The stator of our small three-phase fan motor has twelve slots, and each needs a lining that insulates the winding from the earthed steel core. At 20,000 motors a year that makes 240,000 linings.

Measure from the stator's axis and the lower face of its 25 mm stack. The slots run straight through and open outward. A slot's floor is an arc of 5.53 mm radius, whose lowest point lies 25.5 mm from the axis. Straight walls continue it, each leaning 15° outward from the slot's centre line, up to a flat roof at 31.7 mm, where the slot is 11.8 mm wide. A separate wedge insulates the roof, and its legs reach 2.5 mm down inside your lining.

Each slot must take 380 wires of 0.265 mm, which turn aside over both faces of the stack. The supply is 220 V at most. The wound stator is varnished and baked, and a protector cuts out at 120 °C. Oil mist can reach it.

Insulation competes with copper for the slot, so the lining should be thin and lie close to the steel. I use 0.25 mm polyester film, a material commonly rated for 130 °C, above the protector's 120 °C. The supply's peak is 220 × √2 = 311 V, or 1.2 kV per mm of film, and polyester withstands many times that. The lining takes about 5 mm² of the slot's 56 mm².

A steel-rule die cuts a plain rectangle, about 18.4 × 30 mm, which is formed hot into a U. The U follows the slot's floor and both walls and ends at the roof. It stays open there, so the wires can go in before the wedge closes it. The wedge's legs then overlap the film, and no bare steel shows at the joint.

The 30 mm length leaves a 2.5 mm cuff beyond each face of the stack. Without the cuffs, the wires would bend directly over the core's sharp edges.

The model, in FreeCAD:

```python
"""Slot liner. The stator's axis is Z, and the lower face of the stack lies at z = 41, not at 0."""

from math import cos, radians, sin, tan

import FreeCAD as App
import Part
from FreeCAD import Vector

STACK_Z, STACK_H = 41, 25  # 1.4 T in the teeth and both yokes at 200 V, 50 Hz
SLOTS = 12
TOOTH_W = 5
SLOT_FLOOR = 25.5
SLOT_ROOF = 31.7
SLOT_FLARE = radians(180 / SLOTS)
SLOT_R = (SLOT_FLOOR * sin(SLOT_FLARE) - TOOTH_W / 2) / (1 - sin(SLOT_FLARE))
LINER_T = 0.25
CUFF = 2.5


def slot_section(inset=0):
    """A stator slot between parallel-sided teeth, less a lining."""
    top = SLOT_ROOF * tan(SLOT_FLARE) - (TOOTH_W / 2 + inset) / cos(SLOT_FLARE)
    x, y = SLOT_FLOOR + SLOT_R - (SLOT_R - inset) * sin(SLOT_FLARE), (SLOT_R - inset) * cos(SLOT_FLARE)
    z = STACK_Z - CUFF
    sides = Part.makePolygon([
        Vector(x, -y, z),
        Vector(SLOT_ROOF, -top, z),
        Vector(SLOT_ROOF, top, z),
        Vector(x, y, z),
    ])
    floor = Part.Arc(Vector(x, y, z), Vector(SLOT_FLOOR + inset, 0, z), Vector(x, -y, z))
    return Part.Face(Part.Wire(sides.Edges + [floor.toShape()]))


height = Vector(0, 0, STACK_H + 2 * CUFF)
liner = slot_section().extrude(height).cut(slot_section(LINER_T).extrude(height))

result = liner
Part.show(result)
```
